Two fixed pin ends in a small gearbox are held by moulded glass-filled nylon, which would creep under the pin. A liner is needed at each end: 200,000 a year. Datum: the face toward the gears, z = 0, on the pin's axis.
- Pin: hardened, 1.98 mm, slipped in by hand at assembly. At one end it goes right through.
- Sideways load: up to 230 N at stall, a third of that in normal work.
- Nylon: bosses 7.4 mm outside. Their faces lie at z = 0.2 at one end of the pin and 0.35 at the other; up to 2 mm of depth is free from z = 0. The liner must stay put without glue.
- A greased gear turns against the face at z = 0: a steel pinion's end, and at one end of the pin also the anodised aluminium wheel that lies flush round it.
- Reamers on hand start at 2 mm.

What matters is the pressure on the nylon. The pin alone would press with 230 N / (1.98 x 1.8 mm) = 65 MPa. A 5 mm outside diameter brings that down to about 26 MPa, and still leaves 1.2 mm of nylon in a 7.4 mm boss.

I use brass: it runs well against a greased steel pinion, and the whole piece comes off the bar in one chucking. The bore is reamed 2.0 mm, the smallest tool there is, and leaves 0.02 mm for the pin to slip in. It runs right through, so the pin can stand past the end.

The bush is 2 mm long and fills the free depth. Its front stands proud of the boss, so the gear's end rubs on brass and never on plastic. The bore's mouth there has a 0.15 mm countersink to catch the pin. The outer edge at the far end has a 0.15 mm chamfer, which leads the bush into a 4.96 mm seat with 0.04 of interference.

The model, in FreeCAD:

```python
"""Pin bush. Its thrust face lies at z = 0, where the pin enters."""

import FreeCAD as App
import Part
from FreeCAD import Vector

BUSH_D = 5
BUSH_L = 2
BUSH_BORE_D = 2
EDGE = 0.15

# half section in the XZ plane, with both chamfers drawn in
profile = Part.makePolygon([
    Vector(BUSH_BORE_D / 2 + EDGE, 0, 0),
    Vector(BUSH_D / 2, 0, 0),
    Vector(BUSH_D / 2, 0, BUSH_L - EDGE),
    Vector(BUSH_D / 2 - EDGE, 0, BUSH_L),
    Vector(BUSH_BORE_D / 2, 0, BUSH_L),
    Vector(BUSH_BORE_D / 2, 0, EDGE),
    Vector(BUSH_BORE_D / 2 + EDGE, 0, 0),
])
bush = Part.Face(profile).revolve(Vector(0, 0, 0), Vector(0, 0, 1), 360)

result = bush
Part.show(result)
```
